This turning shoulder of a welding robot holds a gearbox on each side of a swinging arm. Measured from the turning axis at floor level, x to the rear, the shoulder axis lies at x −150, z 475. The arm's foot fills y ±55, notched at y −42, 80 mm out, for a stop at 72° of lean. Gearbox covers close at y ±130. Bearings of 115 mm outside sit on the shoulder axis at y ±69 to 82, with 110 mm seals inboard. 42 mm pinion bushes sit 110.7 mm away, 45° down to the rear, with 28 mm end caps pressed into the wall inboard. A gear pan joins below at z 196. Its pinion stands at (104, 38), and a motor with a 60 mm pilot at (110, −50), face z 257. Cables rise through a 53 mm sleeve on the turning axis. Teeth carry 11 kN, the right-hand crank 19.5 kN; on each side a 16 mm pin 165 mm above the shoulder takes 0.7 kN from a spring. It holds oil; yearly need is 1,200.

Both gearboxes and the room for the turning gears are one ductile iron sand casting. The seats on both sides of the arm then stay in line, with no bolted joint between the two gearboxes. Cores form the rooms, and the openings at y ±130 and z 196 let them be cleaned and machined.

The walls beside the arm run from y 60 to 72, so 5 mm stays free at each side of the arm's foot. Only a cast lug on the left wall reaches further in, to y −28, as the arm's stop. Thicker bosses carry the bearing and bush seats. Behind each shoulder bush a 28 mm hole runs on through the wall, so an anvil can back the bearing's inner ring while the shaft is pressed in. The end cap then shuts the hole and keeps the oil in.

The motor's bore is 61 mm for a 60 mm pilot. The motor can slide half a millimetre each way to set its mesh. Its M8 threads are blind and end short of the oil.

The part in FreeCAD (millimetres):

```python
"""Turning housing."""

import math
import FreeCAD as App
import Part
from FreeCAD import Vector


def polar(r, angle, about=(0, 0)):
    return about[0] + r * math.cos(math.radians(angle)), about[1] + r * math.sin(math.radians(angle))


SHOULDER_X, SHOULDER_Z = -150, 475
DRAFT = math.tan(math.radians(1.5))
STOCK = 2.5  # on cast faces that are machined
REAM = 0.15  # what a reamer takes off the drilled hole
LEAD = 0.5  # lead-in chamfer of seats and shaft ends
K5 = 0.01
MARK_D = 2.5  # two drill marks face each other across every axis when it stands at its calibration angle
PITCHES = {3: 0.5, 4: 0.7, 5: 0.8, 6: 1, 8: 1.25, 10: 1.5, 12: 1.75}  # ISO 261
BEARINGS = {"6818": (90, 115, 13), "NJ202": (15, 35, 11)}
SEATS = {code: d - K5 for code, (_, d, _) in BEARINGS.items()}  # N7
SEALS = {"Shoulder seal": (90, 110, 8)}
MOTOR_PINION, FIRST_WHEEL = (1, 11, 0.4), (1, 165, -0.4)  # ratio of the turning train and of each shoulder train: 15 x 8.25 = 123.75
MAIN_PINION, MAIN_WHEEL = (2, 12, 0.4), (2, 99, -0.4)
BACKLASH = 0.05
MAIN_PLAY = 0.01


def centres(a, b, play):
    return a[0] * (a[1] + b[1]) / 2 - (2 * BACKLASH * a[0] - play) / 2 / math.tan(math.radians(20))


WALL_W = 60
SEAT_W = 69
JOINT_W = 130
PAD_W = 145
WHEEL_W = (83, 115)
UPPER_W = 135
ROOM_W, BOSS_W = 72, SEAT_W + BEARINGS["NJ202"][2]
BUSH_D = 42
ECCENTRIC = 0.3
RELIEF_D = 28
LIFT = 112
PINION_AT = polar(centres(MAIN_PINION, MAIN_WHEEL, MAIN_PLAY), -45)
TURN_WAY, TURN_MOTOR_WAY = 20, -86
TURN_PINION_AT = polar(centres(MAIN_PINION, MAIN_WHEEL, MAIN_PLAY), TURN_WAY)
TURN_MOTOR_AT = polar(centres(MOTOR_PINION, FIRST_WHEEL, MAIN_PLAY), TURN_MOTOR_WAY, TURN_PINION_AT)
PAN_TOP = 196
ROOF_Z = 242
FLOOR_Z = PAD_W + LIFT
BODY_PLAN = [(-128, -52, 20), (-84, -104, 20), (*TURN_MOTOR_AT, 68), (*TURN_PINION_AT, 94), (-84, 104, 20), (-128, 52, 20)]
SIDE_LUG = [(28, -120, 10), (72, -120, 10), (72, -100, 10), (28, -100, 10)]
PAN_EARS = [polar(98, a, TURN_PINION_AT) for a in (-8, 52)]
PAN_SCREWS = [(-126, -48), (-126, 48), (-76, -106), (-76, 106), (50, -118), (30, 119), (148, -88), *PAN_EARS]
PAN_DOWELS = [(-106, -76), (118, -106)]
TURN_FILLER = (135, 85)
DRAIN = App.Placement(Vector(-6, -120, 211), App.Rotation(Vector(1, 0, 0), 90))  # seat of the oil plug in the left wall
GEARBOX = [(0, 0, 141), (95, -187, 40), (167, -172, 40), (167, -66, 40)]  # outline about the shoulder axis: back, up, radius
COVER_SCREWS = [*(polar(128, a) for a in (90, 135, 180, 225)), (-30, -131), (95, -210), (186, -186), (194, -101), (172, -42), (127, 32), (86, 90)]
COVER_DOWELS = [(62, 112), (62, -196)]
PLUG_D = 16
MARK_WAY = 115
MARK_PAD_R = 146
MARK_PAD_W = 100
SPRING_PIN_Z = 165
SPRING_BOSS_W = 116
SPRING_PIN_D = 16
SLEEVE_SEAT = 53
GUIDE_AT = (-42, -54)
GUIDE_SCREWS = [(-23, -8), (-23, 8)]
GUIDE = App.Placement(Vector(*GUIDE_AT, FLOOR_Z - 2), App.Rotation(Vector(0, 0, 1), -90))
MOTOR_PILOT = 60
MOTOR_BOLT_R = 54
TURN_MOTOR_TURN = -8
ARM_LUG_WAY = -40
ARM_LUG_T = 30
ARM_LUG_SIZE = 28
ARM_BUFFER_R = 80
ARM_BUFFER_Y = 42
XY = App.Placement()


def outline(circles, grow=0, z=0):
    """The closed line round circles (x, y, radius) that follow each other anticlockwise."""
    if len(circles) == 1:
        x, y, r = circles[0]
        return Part.Wire([Part.Circle(Vector(x, y, z), Vector(0, 0, 1), r + grow).toShape()])
    pairs = list(zip(circles, circles[1:] + circles[:1]))
    ways = [math.degrees(math.atan2(b[1] - a[1], b[0] - a[0]) - math.acos(max(-1, min(1, round((a[2] - b[2]) / math.dist(a[:2], b[:2]), 9))))) for a, b in pairs]
    edges = []
    for k, (a, b) in enumerate(pairs):
        turn = (ways[k] - ways[k - 1]) % 360
        arc = [Vector(*polar(a[2] + grow, ways[k - 1] + turn * f, a), z) for f in (0, 0.5, 1)]
        edges.append(Part.Arc(*arc).toShape())
        end = Vector(*polar(b[2] + grow, ways[k], b), z)
        if arc[2].distanceToPoint(end) > 1e-3:
            edges.append(Part.LineSegment(arc[2], end).toShape())
    return Part.Wire(edges)


def box_plan(x0, x1, y0, y1, r):
    return [(x0 + r, y0 + r, r), (x1 - r, y0 + r, r), (x1 - r, y1 - r, r), (x0 + r, y1 - r, r)]


def grown(circles, by):
    return [(x, y, r + by) for x, y, r in circles]


def flipped(points):
    """The same points or circles seen from the other side."""
    return [(p[0], -p[1], *p[2:]) for p in reversed(points)]


def lofted(plane, sections, ruled=True):
    """A solid through sections (height, circles, grow)."""
    block = Part.makeLoft([outline(circles, grow, h) for h, circles, grow in sections], True, ruled, False, 8)
    return block.transformed(plane.toMatrix())


def slab(plane, circles, start, end, edge=0, grow=0, both=False):
    """A cast block on an outline, drafted from start to end, its far edge rounded; both: as far again on the other side of start."""
    small = grow - DRAFT * abs(end - start)
    ends = [2 * start - end, end] if both else [end]
    block = lofted(XY, sorted([(start, circles, grow), *((h, circles, small) for h in ends)], key=lambda s: s[0]))
    if edge:
        block = block.makeFillet(edge, [e for e in block.Edges if any(abs(e.CenterOfMass.z - h) < 1e-4 for h in ends)])
    return block.transformed(plane.toMatrix())


def level(z, up=1):
    return App.Placement(Vector(0, 0, z), App.Rotation(Vector(1, 0, 0), 0 if up > 0 else 180))


def offset(plane, by):
    """The plane moved along its normal."""
    return plane * App.Placement(Vector(0, 0, by), App.Rotation())


def sunk(plane, points, profile, over):
    """Tools for a hole with the profile (radius, depth) at each point of a face; over: how far above the face the tool cuts too."""
    line = [Vector(0, 0, over)]
    if over:
        line.append(Vector(profile[0][0], 0, over))
    line += [Vector(r, 0, -z) for r, z in profile]
    if profile[-1][0]:
        line.append(Vector(0, 0, -profile[-1][1]))
    tool = Part.Face(Part.makePolygon(line + line[:1])).revolve(Vector(0, 0, 0), Vector(0, 0, 1), 360)
    return Part.makeCompound([tool.transformed((plane * App.Placement(Vector(x, y, 0), App.Rotation())).toMatrix()) for x, y in points])


def drilled(plane, points, d, depth, over=1):
    return sunk(plane, points, [(d / 2, 0), (d / 2, depth), (0, depth + 0.18 * d)], over)


def tapped(plane, points, d, depth, pitch=None, over=1, through=False):
    """A thread at its major diameter; in a blind hole the core runs on below it."""
    pitch = pitch or PITCHES[d]
    core, deep = d - pitch, depth + (1 if through else 2 * pitch)
    rest = [] if through else [(core / 2, depth), (core / 2, deep), (0, deep + 0.18 * core)]
    return sunk(plane, points, [(d / 2, 0), (d / 2, depth + through), *rest], over)


def reamed(plane, points, d, depth, over=1):
    """H7 to the depth, with a lead-in."""
    pilot = d - REAM
    return sunk(plane, points, [(d / 2 + 0.3, 0), (d / 2, 0.3), (d / 2, depth), (pilot / 2, depth), (pilot / 2, depth + 1), (0, depth + 1 + 0.18 * pilot)], over)


def bored(plane, points, d, depth, fit=True, over=1):
    """A flat-bottomed bore; a fit is H7, or N7 where a bearing sits, and has a lead-in."""
    return sunk(plane, points, [(d / 2 + LEAD * fit, 0), *([(d / 2, LEAD)] if fit else []), (d / 2, depth)], over * (not fit))


def marked(plane, points, over=1):
    return drilled(plane, points, MARK_D, 1, over)


def faced(plane, circles, over=STOCK + 1, opening=None):
    """Machines what stands above the plane within the outline."""
    tool = Part.Face(outline(circles)).extrude(Vector(0, 0, over))
    if opening:
        tool = tool.cut(Part.Face(outline(opening)).extrude(Vector(0, 0, over)))
    return tool.transformed(plane.toMatrix())


def bush_at(pinion):
    """The middle of a pinion shaft's eccentric bushes lies to one side of the line of centres; gives it, and their turn."""
    turn = math.degrees(math.atan2(pinion[1], pinion[0])) + 90
    return polar(-ECCENTRIC, turn, pinion), turn


def pinion_seat(plane, at, depth, flip=False, wall=0):
    """The seat of an eccentric bush, relieved under its bearing's inner ring; flip: the face is seen from the other side; wall: the relief runs through it, for an anvil and an end cap."""
    centre = flipped([bush_at(at)[0]]) if flip else [bush_at(at)[0]]
    return [
        bored(plane, centre, BUSH_D, depth),
        bored(offset(plane, -depth), centre, RELIEF_D, wall + 1 if wall else 2, fit=wall > 0, over=0),
    ]


def gearbox_face(w, out):
    """A face across y that looks toward out; its x is the piece's x."""
    return App.Placement(Vector(SHOULDER_X, out * w, SHOULDER_Z), App.Rotation(Vector(1, 0, 0), -90 * out))


def handed(points, out):
    """Points (back, up) as they lie on a gearbox face that looks toward out."""
    return points if out < 0 else flipped(points)


def housing_outside():
    top = JOINT_W + STOCK
    blocks = [
        slab(XY, BODY_PLAN, PAN_TOP - STOCK, FLOOR_Z - 2, edge=6),
        slab(XY, SIDE_LUG, PAN_TOP - STOCK, ROOF_Z - 6, edge=5),
    ]
    for x, y in PAN_EARS:
        blocks.append(slab(XY, [(x, y, 12)], PAN_TOP - STOCK, PAN_TOP + 28, edge=4))
    for at, r, z in ((TURN_MOTOR_AT, 61, FLOOR_Z + STOCK), ((0, 0), 33, FLOOR_Z + STOCK), (TURN_PINION_AT, 29, FLOOR_Z + 10)):
        blocks.append(slab(XY, [(*at, r)], ROOF_Z, z, edge=2))
    for out in (-1, 1):
        face = gearbox_face(0, out)
        bowl = [(WALL_W, -33), (68, -23), (82, -12), (100, -4), (118, -0.8), (top, 0)]
        blocks.append(lofted(face, [(w, handed(GEARBOX, out), grow) for w, grow in bowl], ruled=False))
        cheek = lambda front, corner, back: handed([(front, -WALL_W - 9, 8), (corner, -110, 8), (back, -110, 8), (back, -WALL_W - 9, 8)], out)
        blocks.append(lofted(XY, [(ROOF_Z - 8, cheek(-118, -86, -20), 0), (FLOOR_Z + 25, cheek(-142, -102, -20), 0), (392, cheek(-208, -190, -60), 0)]))
        blocks.append(slab(face, handed([(0, SPRING_PIN_Z, 17), (-18, 126, 10), (18, 126, 10)], out), top, SPRING_BOSS_W, edge=2))
        blocks.append(slab(face, handed([(*polar(118, MARK_WAY), 20), (*polar(MARK_PAD_R, MARK_WAY), 8)], out), 88, MARK_PAD_W, edge=3, both=True))  # pad of the calibration mark
    lug = box_plan(ARM_BUFFER_R - ARM_LUG_SIZE / 2, ARM_BUFFER_R + ARM_LUG_SIZE / 2, -ARM_LUG_T / 2, ARM_LUG_T / 2, 4)
    lug_face = gearbox_face(0, -1) * App.Placement(Vector(0, 0, 0), App.Rotation(Vector(0, 0, 1), ARM_LUG_WAY))
    blocks.append(slab(lug_face, lug, WALL_W + 1, ARM_BUFFER_Y - ARM_LUG_SIZE / 2, edge=3))  # the arm's stop
    body = blocks[0]
    for block in blocks[1:]:
        body = body.fuse(block)
    return body.removeSplitter()


def gearbox_room(out):
    face = gearbox_face(0, out)
    room = lofted(face, [(w, handed(GEARBOX, out), grow) for w, grow in ((ROOM_W, -38), (84, -28), (102, -23), (JOINT_W + STOCK + 1, -21))])
    for x, y, r, w in handed([(0, 0, 68, BOSS_W + 1.5), (*PINION_AT, 29, BOSS_W + 1.5)], out):
        room = room.cut(slab(face, [(x, y, r)], ROOM_W - 1, w, edge=2))
    for x, y in handed(COVER_SCREWS + COVER_DOWELS, out):
        room = room.cut(slab(face, [(x, y, 12)], ROOM_W - 1, JOINT_W + STOCK + 2))
    return room.fuse(slab(face, [(0, 0, 52.5)], WHEEL_W[0], WALL_W - 1)).removeSplitter()


def turning_room():
    room = slab(XY, [(0, 0, 106), (*TURN_MOTOR_AT, 34), (*TURN_PINION_AT, 86.5)], PAN_TOP - STOCK - 1, ROOF_Z, edge=3)
    return room.fuse(slab(XY, [(-102, 0, 32), (-50, 0, 66)], PAN_TOP - STOCK - 1, ROOF_Z - 0.5, edge=3)).removeSplitter()


def motor_seat(plane, at, turn, wall):
    """The motor slides half a millimetre each way, into mesh; the threads end short of the oil."""
    return [
        bored(plane, [at], MOTOR_PILOT + 1, wall + 1),
        tapped(plane, [polar(MOTOR_BOLT_R, turn + 45 + 90 * k, at) for k in range(4)], 8, 9.5),
    ]


under = level(PAN_TOP, -1)
cuts = [
    turning_room(),
    gearbox_room(-1),
    gearbox_room(1),
    faced(under, [(25, 0, 200)]),
    bored(level(ROOF_Z, -1), flipped([TURN_PINION_AT]), 48, 1, fit=False),
    *pinion_seat(level(ROOF_Z + 1, -1), TURN_PINION_AT, UPPER_W + BEARINGS["NJ202"][2] + LIFT - ROOF_Z - 1, flip=True),
    tapped(under, flipped(PAN_SCREWS), 8, 17),
    reamed(under, flipped(PAN_DOWELS), 8, 12),
    faced(level(FLOOR_Z), [(*TURN_MOTOR_AT, 63)], 11),
    *motor_seat(level(FLOOR_Z), TURN_MOTOR_AT, TURN_MOTOR_TURN, FLOOR_Z - ROOF_Z),
    bored(level(FLOOR_Z + STOCK), [(0, 0)], 68, STOCK, fit=False),
    bored(level(FLOOR_Z), [(0, 0)], SLEEVE_SEAT, FLOOR_Z - ROOF_Z + 1),
    bored(level(FLOOR_Z - 2), [TURN_FILLER], 24, 1, fit=False, over=3),
    tapped(level(FLOOR_Z - 3), [TURN_FILLER], PLUG_D, FLOOR_Z - 3 - ROOF_Z, 1.5, through=True),
    tapped(GUIDE, GUIDE_SCREWS, 5, 7.5),  # these end short of the oil
    bored(offset(DRAIN, 2), [(0, 0)], 24, 2, fit=False),
    tapped(DRAIN, [(0, 0)], PLUG_D, 16, 1.5, through=True),
]
for out in (-1, 1):
    joint, floor = gearbox_face(JOINT_W, out), gearbox_face(BOSS_W, out)
    cuts.append(faced(joint, handed([*grown(GEARBOX, 3), (8, 100, 88)], out), opening=handed(grown(GEARBOX, -36), out)))
    for at, d in (((0, 0), 138), (PINION_AT, 60)):
        cuts.append(bored(offset(floor, 1.5), handed([at], out), d, 1.5, fit=False))
    cuts += [
        bored(floor, [(0, 0)], SEATS["6818"], BOSS_W - SEAT_W),
        bored(gearbox_face(SEAT_W, out), [(0, 0)], SEALS["Shoulder seal"][1], SEAT_W - WALL_W + 1),
        *pinion_seat(floor, handed([PINION_AT], out)[0], BOSS_W - SEAT_W, wall=SEAT_W - WALL_W),
        tapped(joint, handed(COVER_SCREWS, out), 8, 16),
        reamed(joint, handed(COVER_DOWELS, out), 8, 11),
        reamed(joint, handed([(0, SPRING_PIN_Z)], out), SPRING_PIN_D, JOINT_W - SPRING_BOSS_W + 1),
        marked(gearbox_face(MARK_PAD_W, out), handed([polar(MARK_PAD_R + 1, MARK_WAY)], out)),
    ]

housing = housing_outside()
for tool in cuts:
    housing = housing.cut(tool)

result = housing.removeSplitter()
Part.show(result)
```
